- Shaft of a small outrunner motor. It turns with the bell, guides it in two ball bearings and centres the propeller.
- Datum: the top face of the upper bearing; z up.
- Bearings: bore 2 mm, inner ring 2.9 mm outside, at z −2.5 to 0 and −9.1 to −6.6. The shaft must slide in by hand.
- Below the lower bearing: a 0.3 mm washer, then a DIN 6799 clip of size 1.5, 0.4 mm thick. Free depth down to z −12.1.
- Bell cap: bore 2 mm, from z 0.5 to 2.9, to sit firmly at that height.
- Propeller: blind bore 1.5 mm, 3.7 mm deep, from z 2.9.
- Lift of 3.5 N pulls the shaft up. Driving torque goes past it through the cap.
- Up to 38,000 rpm, with knocks from crashes, in damp air.
- 4,000 a year.

Crash knocks and damp air suggest a steel that hardens and resists rust: stainless 420, turned, hardened and then ground. The journal is 1.99 mm, so it slides through both bearings by hand and leaves them their play.

A collar 2.8 mm across sits between bearing and cap. It touches only the bearing's 2.9 mm inner ring, and its 0.5 mm height sets the cap's level. Above it the seat is 2.02 mm, a press fit in the cap, tapering at its top to a 1.5 mm pin. The pin is 3.5 mm long, 0.2 mm short of the propeller's bore, so the hub seats on the cap and not on the pin.

The clip's groove is 1.5 mm across and 0.5 mm wide. It is the thinnest place under the lift: 3.5 N on 1.77 mm² is 2 MPa. Below it 1 mm of shaft, 0.85 mm of it at full diameter, backs the clip.

CAD program (build123d, mm):

```python
"""Motor shaft. Here z starts at the underside of the lower bearing; the brief's datum lies at z 9.1."""

from build123d import *

TUBE_TOP = 9.1
BEARING_BORE = 2
CAP_TOP = 12
CAP_UNDER = 9.6
PRESS = 0.02
LEAD_IN = 0.3
SHAFT_CHAMFER = 0.15
COLLAR_D = 2.8  # the cap is pressed home on the shaft's collar, which lies on the upper bearing's inner ring
SHAFT_D, SHAFT_PIN_D, SHAFT_PIN_L, SHAFT_TAIL = 2, 1.5, 3.5, 1.8  # T-mount: the 1.5 pin centres the propeller; two M2 screws beside the shaft hold it to the cap
JOURNAL_D = BEARING_BORE - 0.01  # slides by hand through both bearings, whose bores are up to 0.008 under size (ISO 492)
WASHER_T = 0.3
CLIP_GROOVE_D = 1.5
CLIP_T = 0.4
CLIP_PLAY = 0.1


def outline(corners):
    """A face through corners (x, y, radius)."""
    with BuildSketch() as sketch:
        Polygon(*[corner[:2] for corner in corners], align=None)
        for x, y, radius in corners:
            if radius:
                fillet(sketch.vertices().sort_by_distance((x, y, 0))[0], radius)
    face = sketch.face()
    return face if face.normal_at().Z > 0 else -face


def turned(*points):
    """A half section through (radius, z), to revolve about z."""
    return Plane.XZ * outline([(r, z, 0) for r, z in points])


journal, seat, pin, groove, lead = JOURNAL_D / 2, (SHAFT_D + PRESS) / 2, SHAFT_PIN_D / 2, CLIP_GROOVE_D / 2, SHAFT_CHAMFER
low, high, tip = -WASHER_T - CLIP_T - CLIP_PLAY, -WASHER_T, CAP_TOP + SHAFT_PIN_L
section = turned((0, -SHAFT_TAIL), (journal - lead, -SHAFT_TAIL), (journal, -SHAFT_TAIL + lead), (journal, low), (groove, low), (groove, high),
                 (journal, high), (journal, TUBE_TOP), (COLLAR_D / 2, TUBE_TOP), (COLLAR_D / 2, CAP_UNDER), (seat, CAP_UNDER),
                 (seat, CAP_TOP - LEAD_IN), (pin, CAP_TOP), (pin, tip - lead), (pin - lead, tip), (0, tip))
with BuildPart() as shaft:
    revolve(section, Axis.Z)

result = shaft.part
```
